- Covers the belt pocket in the head at the tip of a robot's slide.
- Datum: the joint between head and slide tube, and the head's upper face (height 0).
- Head: 60 mm wide, 185 mm long from the joint, front corners R4. Its pocket is open at the top, with a rim about 5 mm wide at the sides.
- Two M4 threads on the centre line, 75 and 100 mm from the joint, in a post inside the pocket.
- A belt pulley turns inside, its top 1.5 mm below the upper face.
- The tube behind stands 4 mm higher than the head, and ends 0.5 mm short of it. Hoses lie along tube and lid, tied down by a strap, and must not chafe. Past the strap, about 90 to 110 mm from the joint, they leave over the lid's left edge (seen from the tube), and move there as the tool twists.
- It comes off whenever the belt is changed.
- Oil mist; 300 a year.

With only 1.5 mm above the pulley, the lid may have nothing on its underside. It is a flat plate, laser cut from 5052-H32 aluminium, light because it rides at the very tip of the arm.

It is 4 mm thick, which brings it level with the tube, so the hoses lie across the joint without a step. The outline follows the head, 60 x 185 mm with R4 at the front, and rests on the rim at the sides and the front.

Two countersunk M4 screws hold it. Their heads sink 2.2 mm and leave 1.8 mm of plate beneath, and nothing stands up to rub the hoses. Both are on the centre post, so undoing the strap and two screws opens the pocket. The plate is tumbled to take off the cut edges, then painted. That alone is not enough at the left edge, where the hoses bend over it and move: tumbling rounds it by a few tenths of a millimetre at most, and they would chafe. So the upper edge is first milled to a radius of 2 mm, in one pass along the left side, the front and the right side. At the joint it stays square, so that the gap to the tube grows no wider under the hoses.

The model, in CadQuery:

```python
"""Wrist lid. The joint lies at y = 640 and the head's upper face at z = 36; y runs toward the tip."""

import cadquery as cq

CLEAR = {3: 3.4, 4: 4.5, 5: 5.5, 6: 6.6, 8: 9, 10: 11, 12: 13.5, 16: 17}
SLIDE_W = 60
SLIDE_H = 40
HEAD_JOINT = 640
HEAD_END = 825
LID_T = 4
LID_SCREWS = [(0, 715), (0, 740)]

lid = (
    cq.Workplane("XY", origin=(0, HEAD_JOINT, SLIDE_H - LID_T))
    .box(SLIDE_W, HEAD_END - HEAD_JOINT, LID_T, centered=(True, False, False))
    .edges("|Z and >Y")
    .fillet(4)
)
lid = lid.faces(">Z").edges("not <Y").fillet(2)  # the upper edge, all but at the joint: the hoses bend over its left side

head = 2.24 * 4  # ISO 10642
lid = (
    lid.faces(">Z")
    .workplane(origin=(0, 0, SLIDE_H))
    .pushPoints(LID_SCREWS)
    .cskHole(CLEAR[4], head, 90)
)

result = lid
```
